The beam spans a laser cutter's gantry and guides a 57 kg carriage that moves along it, while the whole gantry accelerates at 0.7 g. From the middle of its underside, x along it, y to the rear: it stands on seats 148 long and 216 wide at x ±1005, with M10 threads at x ±995, ±1041 and ±1065, y ±95; a size 20 rail lies on top at y -51, z 137, a second one on the front at y -83, z 70, both with M5 screws at 60 pitch, and a 24 x 24 rack with its pitch line at y 76 on z 127, held by 14 M6 screws at 125 pitch, y 62; servos stand behind the seats and need the space beyond y 108 from x ±940 outward. On top it also takes a shock absorber's holder at each end, with M10 screws at x ±1013.2 and ±1035.2, y -9, and the M8 bolts that trip the limit switches, at x ±828 and ±846, y 28. Four arms of a cable tray are screwed on from below at x ±290 and ±870, each with two M6 screws 44 apart, y 125. Bellows with folds 27 deep enclose it within y -130 to 156 and z 190, and slide on it at z 10, from y -123 to -104 and from y 81 to 151; sag under the carriage should stay below 0.1 mm, and 40 are needed a year.

Low mass and many long seats point to an extrusion in 6063-T6, which brings the lands for both rails and the rack with it. It is sawn to 2160, and only the underside, the seats and the ends of the rear flange are milled. It weighs about 53 kg.

The body is 160 wide and 125 high with 8 mm walls, and two crossed 5 mm ribs divide it into four cells. With I about 21 x 10⁶ mm⁴, 560 N in the middle of 2010 mm bends it about 0.06 mm.

Metal is added where screws go in. The roof is 18 thick, and the wall behind the front rail is 20, enough for M5 threads 13 deep. Each land has a shoulder that the rail or rack lies against.

The 10 mm bottom flanges reach past the body, so the M10 screws are put in from above, outside the closed section. At both ends the rear flange is cut back to y 108 for the servos. Dowel holes are reamed together with the seats once the beam is square.

The model, in build123d:

```python
"""Beam."""

from build123d import *

UP = (0, 0, 1)
DOWN = (0, 0, -1)
RIGHT = (1, 0, 0)
FRONT = (0, -1, 0)
REAR = (0, 1, 0)
HIGH = (Align.CENTER, Align.CENTER, Align.MAX)
CUT = Mode.SUBTRACT
SIDES = (-1, 1)


def both(half, middle=0):
    return (middle - half, middle + half)


def grid(first, second):
    return [(a, b) for a in first for b in second]


def row(count, pitch, middle=0):
    return [middle + (k - (count - 1) / 2) * pitch for k in range(count)]


PITCH = {3: 0.5, 4: 0.7, 5: 0.8, 6: 1, 8: 1.25, 10: 1.5, 16: 1.5, 20: 2.5, 25: 1.5}  # M16 and M25 are fine
TAP_DRILL = {3: 2.5, 4: 3.3, 5: 4.2, 6: 5, 8: 6.8, 10: 8.5, 20: 17.5, 25: 23.5}
CLEAR = {3: 3.4, 4: 4.5, 5: 5.5, 6: 6.6, 8: 9, 10: 11}
NUT = {4: (7, 3.2), 5: (8, 4.7), 6: (10, 5.2), 8: (13, 6.8), 16: (24, 8), 20: (30, 18), 22: (27, 6), 25: (30, 8), 40: (50, 9.5)}  # across flats, height
DOWEL_HOLE = 7.98
X_RANGE = (-213, 1313)
OVERRUN, Z_OVERRUNS, BUFFER_GAP = 3, (0.5, 5), 0.2  # from the working travel's end to the range's, and from there to the stop
TRIP, *Z_TRIPS = ((NUT[8][0] - overrun) / 2 for overrun in (OVERRUN, *Z_OVERRUNS))
TARGETS = (TRIP, TRIP + 18)  # the second keeps the switch tripped through the absorber's stroke
ABSORBER_REACH = 119
RAILS = {25: (23, 22, 16.6, 6, 7, 11, 9), 20: (20, 17.5, 14.6, 5, 6, 9.5, 8.5), 15: (15, 15, 11, 4, 4.5, 7.5, 5.3)}
RAIL_PITCH = 60
MODULE = 2
RACK = 24
RACK_HOLE_PITCH = 125
RACK_HOLE_Y = -14
HOLDER_SCREWS = (-72, -50)
END_X = 925
PEDESTAL_U = 80
SEAT_PLATE = (148, 216, 15)
BEAM_L = 2160
BEAM_HALF = 80
BEAM_H = 125
BEAM_FLANGE, FLANGE_T, BEAM_WALL, BEAM_RIB, BEAM_ROOF, FLANGE_CUT = (-124, 152), 10, 8, 5, 18, 940
TOP_RAIL, FRONT_RAIL, X_RACK, RAIL_LAND = (-51, 137), (-83, 70), (76, 127), 14
X_RAIL_HOLES = 30
X_RACK_HOLES = 14
BEAM_BOLTS, BEAM_DOWELS = grid((-10, 36, 60), both(95)), grid([13], both(95))  # from the seat's middle
X_STRIKER_Y, X_SWITCH_Y, X_SWITCH_X = -9, 28, 60
TRAY_ARM_XS = row(4, 580)
TRAY_ARM_SCREWS = grid(both(22), [125])
CAR_X = -550
CAR_HALF = 81
X_STOP = CAR_X + X_RANGE[1] + CAR_HALF + BUFFER_GAP + ABSORBER_REACH
X_TARGETS = [side * (CAR_X + X_RANGE[1] + X_SWITCH_X + past) for side, past in grid(SIDES, TARGETS)]


def at_z(z, points):
    return [(x, y, z) for x, y in points]


def shifted(points, by):
    return [(a + by[0], b + by[1]) for a, b in points]


def facing(point, way):
    return Plane(origin=point, x_dir=REAR if way[0] else RIGHT, z_dir=way).location


def holes(points, way, d, depth):
    """Holes into a face that looks along way."""
    with Locations(*[facing(p, way) for p in points]):
        Cylinder(d / 2, depth, align=HIGH, mode=CUT)


def tapped(points, way, m, depth):
    """Blind threads, drilled three pitches deeper."""
    r, drilled = TAP_DRILL[m] / 2, depth + 3 * PITCH[m]
    with BuildPart() as tool:
        revolve(outline(Plane.XZ, [(0, 0), (m / 2, 0), (m / 2, -depth), (r, -depth), (r, -drilled), (0, -drilled - 0.6 * r)]), Axis.Z)
    with Locations(*[facing(p, way) for p in points]):
        add(tool.part, mode=CUT)


def outline(plane, points, radii=()):
    """A polygon, with a radius at each corner that has one."""
    area = sum(a[0] * b[1] - b[0] * a[1] for a, b in zip(points, [*points[1:], points[0]]))
    with BuildSketch(plane) as sketch:
        Polygon(*(points if area > 0 else points[::-1]), align=None)
        for point, radius in zip(points, radii):
            if radius:
                fillet(sketch.vertices().sort_by_distance((*point, 0))[0], radius)
    return sketch.sketch


def rounded(plane, middles, width, height, radius, angle=0):
    with BuildSketch(plane) as sketch:
        with Locations(*middles):
            if 2 * radius < height:
                RectangleRounded(width, height, radius, rotation=angle)
            else:
                SlotOverall(width, height, rotation=angle)
    return sketch.sketch


def plan(z=0):
    return Plane.XY.offset(z)


def along(x=0):
    return Plane.YZ.offset(x)


def beam_outline(stock=0):
    """The extrusion's outside, with stock on the faces that are milled."""
    (top_y, top_z), (side_y, side_z), (rack_y, rack_z) = TOP_RAIL, FRONT_RAIL, X_RACK
    half, back = RAILS[20][0] / 2, rack_y - RACK + MODULE
    return [(BEAM_FLANGE[0], -stock), (BEAM_FLANGE[1], -stock), (BEAM_FLANGE[1], FLANGE_T), (BEAM_HALF, FLANGE_T),
            (BEAM_HALF, rack_z + stock), (back + stock, rack_z + stock), (back + stock, rack_z + 4), (back - 8, rack_z + 4), (back - 8, BEAM_H),
            (top_y + half + 6, BEAM_H), (top_y + half + 6, top_z + 3), (top_y + half - stock, top_z + 3), (top_y + half - stock, top_z + stock), (top_y - RAIL_LAND, top_z + stock), (top_y - RAIL_LAND, BEAM_H),
            (-BEAM_HALF, BEAM_H), (-BEAM_HALF, side_z + RAIL_LAND), (side_y - stock, side_z + RAIL_LAND), (side_y - stock, side_z - half + stock), (side_y - 3, side_z - half + stock),
            (side_y - 3, side_z - half - 6), (-BEAM_HALF, side_z - half - 6), (-BEAM_HALF, FLANGE_T), (BEAM_FLANGE[0], FLANGE_T)]


def beam_cells():
    """Four cells between crossed ribs; the wall is 20 thick under the side rail."""
    wall, rib, level, roof, boss = BEAM_HALF - BEAM_WALL, BEAM_RIB / 2, FRONT_RAIL[1], BEAM_H - BEAM_ROOF, FRONT_RAIL[0] + 20
    cells = []
    for way, far in ((1, roof), (-1, FLANGE_T)):
        near = level + way * rib
        cells.append([(rib, near), (wall, near), (wall, far), (rib, far)])
        cells.append([(-rib, near), (-rib, far), (-wall, far), (-wall, level + way * 19), (boss, level + way * 10), (boss, near)])
    return cells


def beam_ends(points):
    return [(side * (END_X + PEDESTAL_U + x), y) for side in SIDES for x, y in points]


with BuildPart() as beam:
    extrude(outline(along(), beam_outline()), BEAM_L / 2, both=True)
    for cell in beam_cells():
        extrude(outline(along(), cell), BEAM_L / 2, both=True, mode=CUT)
    # The rear flange is cut back for the Y servos
    extrude(rounded(plan(), grid(both(BEAM_L / 2), [BEAM_FLANGE[1]]), BEAM_L - 2 * FLANGE_CUT, 2 * BEAM_FLANGE[1] - SEAT_PLATE[1], 12), FLANGE_T, mode=CUT)
    holes(at_z(0, beam_ends(BEAM_BOLTS)), DOWN, CLEAR[10], FLANGE_T)
    holes(at_z(0, beam_ends(BEAM_DOWELS)), DOWN, DOWEL_HOLE, FLANGE_T)
    holes(at_z(0, [p for x in TRAY_ARM_XS for p in shifted(TRAY_ARM_SCREWS, (x, 0))]), DOWN, 6, FLANGE_T)
    tapped([(x, *TOP_RAIL) for x in row(X_RAIL_HOLES, RAIL_PITCH)], UP, 5, 13)
    tapped([(x, *FRONT_RAIL) for x in row(X_RAIL_HOLES, RAIL_PITCH)], FRONT, 5, 13)
    holes([(x, X_RACK[0] + RACK_HOLE_Y, X_RACK[1]) for x in row(X_RACK_HOLES, RACK_HOLE_PITCH)], UP, 6, X_RACK[1] - BEAM_H + BEAM_ROOF)
    holes([(side * (X_STOP - s), X_STRIKER_Y, BEAM_H) for side, s in grid(SIDES, HOLDER_SCREWS)], UP, 10, BEAM_ROOF)
    holes([(x, X_SWITCH_Y, BEAM_H) for x in X_TARGETS], UP, 8, BEAM_ROOF)

result = beam.part
```
